A delivery robot's drive wheel has its motor inside. Covers on both faces close it and carry it on a fixed shaft; one design must serve as inner and outer cover.

Distances are outward from the wheel's middle plane:
- Rotor ring: end face at 20 mm, bore 116 mm, outside 132 mm, with six M4 threads on a 124 mm circle.
- Ball bearing 6002 (15 x 32 x 9 mm) from 10 to 19 mm. Its outer ring turns under the load, so it must sit tight.
- Shaft seal or closed cap, 26 x 7 mm, outside the bearing.
- Encoder disc, 36 mm bore and 1 mm thick, at 10 to 11 mm, centred on the bearing's axis; used on the inner side only.
- The windings reach 14 mm out.
- Nothing beyond 32 mm.
- Load: up to 750 N radially on the bearing, side scrub included.
- Water and grit from the floor.
- 8,000 a year.

At 8,000 a year a die pays, and casting gives the dished shape with its inner boss in one shot. I use A380 with walls of about 3 mm. The cover bulges to 29 mm, which clears the windings by 12 mm and leaves depth for bearing and seal in line.

What decides the motor's air gap is how well the bearing sits to the rotor ring. So the flange face, the 115.96 mm spigot, the 31.98 mm bearing seat, the 26 mm seal bore and the encoder's pilot are all turned in one chucking. The tight seat holds the turning outer ring, and a shoulder at 19 mm stops it. The boss round it has a 3.5 mm wall; 750 N on the seat's 32 x 9 mm is under 3 MPa.

A sharp edge at the seal bore's mouth can shave the rubber of the seal or cap as it is pressed in, and so let water past. So the mouth has a lead-in, from 27 mm across at the face at 29 mm to 26 mm at 1 mm depth. It is turned after the bore, and takes off the burr too. Seal and cap sit 1 mm below the face, for which the 10 mm deep bore has room.

The flange is 3.5 mm thick and 131 mm across, just inside the ring's edge. Its six 4.3 mm holes only clamp, since the spigot does the centring. Water creeps between dry metal faces, so each cover goes on with a thin bead of neutral-curing silicone sealant round its spigot, in the corner to the flange. That lies inside the screws, and so stops water from their holes too. The screws are tightened while the bead is wet, so that the flange still seats on metal.

The part in CadQuery (millimetres):

```python
"""Hub cover."""

import cadquery as cq

WHEEL_W = 40
ROTOR_BORE = 116
ROTOR_SCREW_R = 62
COVER_D, COVER_T, COVER_DISH_D, COVER_BOSS_D, COVER_TOP, COVER_HOLE, SEAL_D = 131, 3.5, 113, 39, 29, 4.3, 26
ENCODER_PILOT = 36
ENCODER_T = 1
BEARING = (15, 32, 9)
BEARING_Z = 10


def revolved(*points):
    """A solid of revolution about z through these corners: (radius, z), or (radius, z, fillet)."""
    corners = [(r, z) for r, z, *_ in points]
    section = cq.Sketch().polygon(corners + corners[:1])
    for r, z, radius in (p for p in points if len(p) == 3):
        section = section.reset().vertices(cq.selectors.NearestToPointSelector((r, z, 0))).fillet(radius)
    return cq.Workplane("XZ").placeSketch(section.reset()).revolve(360, (0, 0, 0), (0, 1, 0))


SHAFT_TIP = BEARING_Z + BEARING[2]
SPIGOT_R, SPIGOT_Z, FLANGE_Z = ROTOR_BORE / 2 - 0.02, WHEEL_W / 2 - 2.5, WHEEL_W / 2  # a bead of sealant goes into the corner between spigot and flange
COVER_OUTSIDE = [(COVER_D / 2 - 0.15, FLANGE_Z + COVER_T), (COVER_DISH_D / 2, FLANGE_Z + COVER_T, 0.8), (COVER_DISH_D / 2 - 0.2, COVER_TOP, 1)]
COVER_INSIDE = [(COVER_BOSS_D / 2 + 0.7, COVER_TOP - 3, 1.5), (COVER_DISH_D / 2 - 3.4, COVER_TOP - 3, 1.5)]
HOUSING_R = BEARING[1] / 2 - 0.01  # N7: the outer ring turns under the load
COVER_BORE = [(HOUSING_R + 0.5, BEARING_Z), (HOUSING_R, BEARING_Z + 0.5), (HOUSING_R, SHAFT_TIP), (SEAL_D / 2, SHAFT_TIP), (SEAL_D / 2, COVER_TOP - 1), (SEAL_D / 2 + 0.5, COVER_TOP)]  # the mouth leads the seal's rubber in
PILOT_R = ENCODER_PILOT / 2 - 0.01  # it centres the encoder's disc, and is turned with the bearing's seat
COVER_PILOT = [(PILOT_R - 0.3, BEARING_Z), (PILOT_R, BEARING_Z + 0.3), (PILOT_R, BEARING_Z + ENCODER_T), (COVER_BOSS_D / 2, BEARING_Z + ENCODER_T)]

cover = revolved(*COVER_BORE[::-1], *COVER_PILOT, *COVER_INSIDE, (COVER_DISH_D / 2 - 2.9, SPIGOT_Z), (SPIGOT_R - 0.4, SPIGOT_Z), (SPIGOT_R, SPIGOT_Z + 0.4), (SPIGOT_R, FLANGE_Z), (COVER_D / 2, FLANGE_Z), *COVER_OUTSIDE)
screw_holes = (
    cq.Workplane("XY", origin=(0, 0, FLANGE_Z))
    .polarArray(ROTOR_SCREW_R, 0, 360, 6)
    .circle(COVER_HOLE / 2)
    .extrude(COVER_T)
)

result = cover.cut(screw_holes)
```
